The body of a robot's elbow joint holds a drive, its electronics and a branch to the upper arm. z runs from the output end; the branch points along +x. Sizes in mm.

- Lip seal: Ø155 × 12 at the mouth.
- Gear case: Ø154 flange seated at z = 38, sixteen M4 on Ø146, two 4 mm pins; its Ø137.4 body passes on, sealed by a 1 mm O-ring.
- Motor: Ø129 to z = 152; brake Ø96 to z = 174.
- Upper arm: face 92 from the axis at z = 102, Ø124 pilot 6 long, twelve M6 on Ø147, one 5 mm pin.
- Electronics bridge: underside at z = 186.6, 130 long across y; M5 at x = -24 and 2, y = ±59; 5 mm pins at x = -11.
- Plastic cap: seam at z = 193 on the axis, rising 10° toward the branch, five M4 screws.
- Three cables, up to 6.5 mm thick, run from branch to cap past the motor.
- Peak torque 647 N m. 200 a year.

The shape is a barrel with a branch, hollow throughout, with shelves and bosses inside. Sand casting on one core forms that at 200 a year with a modest pattern, and A356 in temper T6 is strong enough. Only the three ends, the shelves and the holes are machined.

The seal sets the diameter. Ø166 leaves 5.5 mm of metal round its Ø155 bore; round the motor the wall is 6 mm. The drive enters from the output end through a Ø138 throat.

On the branch side the barrel swells into a squared lug, 88 mm from the axis, which gives the cables room beside the Ø129 motor. The lug's core starts at z = 102 and reaches y = -77 there, and the Ø158 branch just below ends at y = -79. If the lug's outside started level with the core, only 2 mm of metal would join the two walls from x = 26 to 72: too thin to cast soundly in sand. So the outside starts 6 mm lower, at z = 96, and the neck is 6 mm thick. Two cast shelves, 10 mm thick, carry the bridge and take its heat. The cap's screws have bosses of 8 mm radius that run out in cones, so the core sand packs round them.

At the branch, 647 N m puts 4 × 647 / (12 × 0.147) = 1.5 kN on the most loaded M6. Its thread is 11 mm deep.

CAD program (FreeCAD, mm):

```python
"""Medium housing."""

import math
import FreeCAD as App
import Part
from FreeCAD import Vector

PILOT = 6
GAP = 1
LEAD_IN = 0.5
DOT_D, DOT_DEEP, DOT_PITCH = 2.5, 0.4, 12  # zero marks: three on each housing
PLUG = 6  # thread and length of the plug in each housing's leak test port
CAP_SPOT = 3.2
HEAT_T = 8
SHELF_X, SHELF_W, SHELF_T, SHELF_SCREW_X, SHELF_PIN = (-32, 10), 12, 10, (-24, 2), 5
READER_T = 2.5
READER_SEAT = 1
ENCODER_T = 4
ENCODER_GAP = 0.5

# z runs from the housing's output end to its cap, and the branch points along +x.
r = 83  # housing; its barrel is 3 mm fuller than the branch asks, to leave a cast wall round seal and gear case
wall = 6
length = 245  # with the cap
branch_z = 102
branch_l = 92
branch_step = 4  # the branch's radius is so much under the barrel's
seam_z = 193  # the cap's seam on the axis
seam_slope = 10
lug = (88, 12)  # cable lug: height of its flat over the axis, corner radius
cap_screws = ((-6, 75), (-75.5, 0), (-6, -75), (77.5, -74.5), (70, 29))
boss_r = 8
branch_flange = (124, 147, 6, 5)  # pilot, bolt circle, thread, dowel
marks = (-90, 14)  # zero marks: angle and height on the housing
plug = ((62, -83, 108), (0, -1, 0))  # place and outward direction

# The inside
gear_width = 17
gear_cup = 28.6  # from the boss's face to the circular spline
roller = (80, 120, 16, 99)  # crossed roller bearing: bore, diameter, width, rollers' circle
flange = (154, 8, 146, 16, 4, 30)  # of the gear case: diameter, thickness, bolt circle, screws, thread, screw length
body = (137.4, 138)  # of the gear case: diameter, the housing's throat
case_pin = 4  # the two pins between gear case and housing
cord = 1  # of the gear room's O-rings
lip = (4, 4)  # of the bearing ring: thickness, step for the screw heads
collar = (93, 8)  # of the output flange: diameter, thickness
seal = (125, 155, 12)  # shaft, housing, width
motor = (115, 25, 87, 72, 6.5, 24, 28)  # diameter, stack, air gap diameter, rotor bore, end winding, slots, poles
front = (40, 52, 7)  # rotor bearings: bore, diameter, width
bearing = (35, 47, 7)
brake = (96, 22, 4)  # diameter, length, thread
span = 130  # of the heat plate

BRANCH_FLANGE_T = 24
BOSS_DEPTH = 22  # of the cap screws' bosses, under the seam
RIM = 3
PITCH = {4: 0.7, 5: 0.8, 6: 1}
UP, DOWN = Vector(0, 0, 1), Vector(0, 0, -1)

branch_r = r - branch_step
ring_z = seal[2] + 1 + flange[4] - lip[1]
roller_z = ring_z + lip[0]
roller_end = roller_z + roller[2]
case_z = roller_end - RIM
seat_z = case_z + flange[1]
seat_end = seat_z + 3.5 * flange[4]
boss_z = roller_end + collar[1] + 1  # the flexspline's boss
spline_z = boss_z + gear_cup
back_z = spline_z + gear_width
front_z = back_z + 2.5
floor_z = front_z + front[2]
stack_z = floor_z + 1 + motor[4]
stack_end = stack_z + motor[1]
can_end = stack_end + motor[4] + 6
bearing_z = can_end - 2
spring_z = bearing_z + bearing[2]
shield_end = spring_z + 5
brake_end = shield_end + brake[1]
disc_end = brake_end + 1.5  # of the brake disc's hub
shaft_end = disc_end + ENCODER_T
shoulder_z = shaft_end + GAP  # on the cable tube
reader_z = shoulder_z + ENCODER_T + ENCODER_GAP
heat_z = reader_z + READER_T - READER_SEAT
gland = round(0.76 * cord, 1)  # depth of an O-ring's seat


def turned(points, at=Vector(0, 0, 0), along=UP):
    """Revolves a half section (radius, height) and stands it at a point along a direction."""
    corners = [Vector(x, 0, z) for x, z in points]
    solid = Part.Face(Part.makePolygon(corners + corners[:1])).revolve(Vector(0, 0, 0), UP, 360)
    solid.Placement = App.Placement(at, App.Rotation(UP, along))
    return solid


def bore(at, along, kind, d, depth, through=False, seat=(0, 0), point=140):
    """A drilled, tapped or reamed hole from its mouth along a direction; seat is a counterbore's diameter and depth."""
    drill_d, drill_depth = d, depth
    if kind == "tap":
        drill_d, drill_depth = d - PITCH[d], depth + 2 * PITCH[d]
    elif kind == "ream":
        drill_d, drill_depth = d - 0.2, depth + 1
    radius, core = d / 2, round(drill_d + 1e-6, 1) / 2
    side = [(0, 0)]
    if seat[0]:
        side += [(seat[0] / 2, 0), (seat[0] / 2, seat[1]), (radius, seat[1])]
    else:
        side += [(radius, 0)]
    side += [(radius, depth)]
    if through:
        side += [(0, depth)]
    else:
        if kind != "drill":
            side += [(core, depth), (core, drill_depth)]
        side += [(0, drill_depth + core / math.tan(math.radians(point / 2)))]
    return turned(side, at, along)


def tapped(points, along, m, depth, through=False, seat=(0, 0)):
    return [bore(p, along, "tap", m, depth, through, seat) for p in points]


def reamed(points, along, d, depth, through=False):
    return [bore(p, along, "ream", d, depth, through) for p in points]


def dots(radius, z, *angles):
    return [bore(polar(radius, angle, z), polar(-1, angle), "drill", DOT_D, DOT_DEEP, point=118) for angle in angles]


def polar(radius, angle, z=0):
    return Vector(radius * math.cos(math.radians(angle)), radius * math.sin(math.radians(angle)), z)


def bolt_circle(d, count, z):
    """Evenly spaced points; the first stands half a step from +x."""
    return [polar(d / 2, 180 / count + 360 * k / count, z) for k in range(count)]


def hull(circles, z=0):
    """The outline stretched round circles (x, y, radius), taken anticlockwise."""
    normals, edges = [], []
    for (x0, y0, r0), (x1, y1, r1) in zip(circles, circles[1:] + circles[:1]):
        normals.append(math.degrees(math.atan2(y1 - y0, x1 - x0) - math.acos((r0 - r1) / math.hypot(x1 - x0, y1 - y0))))
    for k, (x0, y0, r0) in enumerate(circles):
        centre, (x1, y1, r1), start = Vector(x0, y0, z), circles[(k + 1) % len(circles)], normals[k - 1]
        sweep = (normals[k] - start) % 360
        edges.append(Part.Arc(*[centre + polar(r0, start + sweep * t) for t in (0, 0.5, 1)]).toShape())
        edges.append(Part.LineSegment(centre + polar(r0, normals[k]), Vector(x1, y1, z) + polar(r1, normals[k])).toShape())
    return Part.Face(Part.Wire(edges))


def block(x, y, z):
    return Part.makeBox(x[1] - x[0], y[1] - y[0], z[1] - z[0], Vector(x[0], y[0], z[0]))


def below(z):
    return block((-400, 400), (-400, 400), (z - 400, z))


def branch_rod(radius, low, high):
    """A cylinder on the branch's axis, between two places along x."""
    return Part.makeCylinder(radius, high - low, Vector(low, 0, branch_z), Vector(1, 0, 0))


def seam_height(x):
    return seam_z + x * math.tan(math.radians(seam_slope))


def cap_outline(inset, z):
    """Section of housing and cap at the seam: a barrel with a squared cable lug."""
    flat, corner = lug
    return hull([(0, 0, r - inset), (flat - corner - 1.5, corner - r, corner - inset), (flat - corner, 0, corner - inset)], z)


def barrel(inset, low, high):
    foot = branch_z - (wall - inset)  # its lug overhangs the branch, so the outside starts a wall's thickness under the core
    lower = Part.makeCylinder(r - inset, foot - low, Vector(0, 0, low))
    upper = cap_outline(inset, foot).extrude(Vector(0, 0, high - foot))
    return lower.fuse(upper).removeSplitter()


def housing_skin():
    """The outer body."""
    skin = barrel(0, 0, length).fuse(branch_rod(branch_r, 0, branch_l)).removeSplitter()
    beyond = block((-400, 400), (-400, 400), (0, 400))
    beyond = beyond.rotated(Vector(0, 0, 0), Vector(0, 1, 0), -seam_slope).translated(Vector(0, 0, seam_z))
    return skin.cut(beyond)


def housing_room(stock=2.5):
    """The cored room: gear seat, motor room and branch, less the bosses of the cap screws and the heat plate's shelves."""
    mouth, throat, inner = flange[0] / 2 - stock, body[1] / 2 - stock, r - wall
    flare = seat_end + 0.9 * (inner - throat)
    passage, flange_t = branch_flange[0] - 6, BRANCH_FLANGE_T - 4

    room = barrel(wall, flare, length + 20)
    branch = branch_rod(branch_r - wall - 1, 0, branch_l).cut(below(flare + 3))
    room = room.fuse(branch).removeSplitter()
    room = room.cut(branch_rod(branch_r, branch_l - flange_t, branch_l + 1))
    room = room.fuse(branch_rod(passage / 2, throat - 2, branch_l + 12).cut(below(seat_end + 2))).removeSplitter()
    room = room.fuse(turned([(0, -12), (mouth, -12), (mouth, seat_z - stock), (throat, seat_z - stock),
                             (throat, seat_end), (inner, flare), (0, flare)])).removeSplitter()
    for x, y in cap_screws:
        foot = seam_height(x) - BOSS_DEPTH
        room = room.cut(turned([(0, foot - boss_r), (boss_r, foot), (boss_r, length + 30), (0, length + 30)], Vector(x, y, 0)))
    for side in (-1, 1):
        room = room.cut(block(SHELF_X, sorted((side * (span / 2 - SHELF_W), side * r)), (heat_z - SHELF_T, heat_z + stock)))
    return room.removeSplitter()


def housing_seat():
    """What is bored from the output end: radius and depth for the seal and for flange, O-ring and body of the gear case."""
    return [(seal[1] / 2, seal[2]), (flange[0] / 2, seat_z), (body[0] / 2 + 1.5 * cord, seat_z + gland), (body[1] / 2, seat_end + 4)]


def branch_seat():
    """Radius and depth of the bore in the branch."""
    return branch_flange[0] / 2, PILOT + 1


def stepped_bore(steps):
    """Steps (radius, depth) into +z, with a lead-in at the mouth."""
    points = [(0, 0), (steps[0][0] + LEAD_IN, 0), (steps[0][0], LEAD_IN)]
    for (radius, depth), (next_r, _) in zip(steps, [*steps[1:], (0, 0)]):
        points += [(radius, depth), (next_r, depth)]
    return points


def case_pins(z):
    """Between the gear case's screws, and not opposite, so that the drive goes in one way only."""
    _, _, pcd, count, _, _ = flange
    return [polar(pcd / 2, angle, z) for angle in (90, 270 - 360 / count)]


def seat_holes():
    _, _, pcd, count, m, screw_l = flange
    return (tapped(bolt_circle(pcd, count, seat_z), UP, m, screw_l - (seat_z - ring_z - lip[1]) + 2 * PITCH[m])
            + reamed(case_pins(seat_z), UP, case_pin, case_pin + 2))


def shelf_points(xs, z):
    return [Vector(x, side * (span - SHELF_W) / 2, z) for side in (-1, 1) for x in xs]


def shelf_holes():
    return (tapped(shelf_points(SHELF_SCREW_X, heat_z), DOWN, 5, SHELF_T, True)
            + reamed(shelf_points([sum(SHELF_SCREW_X) / 2], heat_z), DOWN, SHELF_PIN, SHELF_T, True))


def plug_hole():
    at, out = plug
    return tapped([Vector(*at)], Vector(*out) * -1, PLUG, wall + 2, True)


def skin_holes():
    angle, z = marks
    return plug_hole() + dots(r, z, *[angle + k * round(math.degrees(DOT_PITCH / r)) for k in (-1, 0, 1)])


def on_branch(points):
    """Carries points from the xy plane to the branch's end face, with their x upwards."""
    return [Vector(branch_l, -p.y, branch_z + p.x) for p in points]


def branch_holes():
    _, pcd, m, dowel = branch_flange
    inward = Vector(-1, 0, 0)
    return (tapped(on_branch(bolt_circle(pcd, 12, 0)), inward, m, 2 * m - 1)
            + reamed(on_branch([polar(pcd / 2, 7.5)]), inward, dowel, 8))


def cap_seat_holes():
    return tapped([Vector(x, y, seam_height(x) + 2) for x, y in cap_screws], DOWN, 4, CAP_SPOT + 14, seat=(8, CAP_SPOT + 2))


def about(size):
    return -size / 2, size / 2


def housing():
    part = housing_skin().cut(housing_room())
    part = part.cut(turned(stepped_bore(housing_seat())))
    part = part.cut(turned(stepped_bore([branch_seat()]), Vector(branch_l, 0, branch_z), Vector(-1, 0, 0)))
    part = part.cut(block(SHELF_X, about(span + 2 * GAP), (heat_z, heat_z + SHELF_T))).removeSplitter()
    part = part.cut(seat_holes() + branch_holes() + cap_seat_holes() + shelf_holes() + skin_holes())
    return part.removeSplitter()


result = housing()
Part.show(result)
```
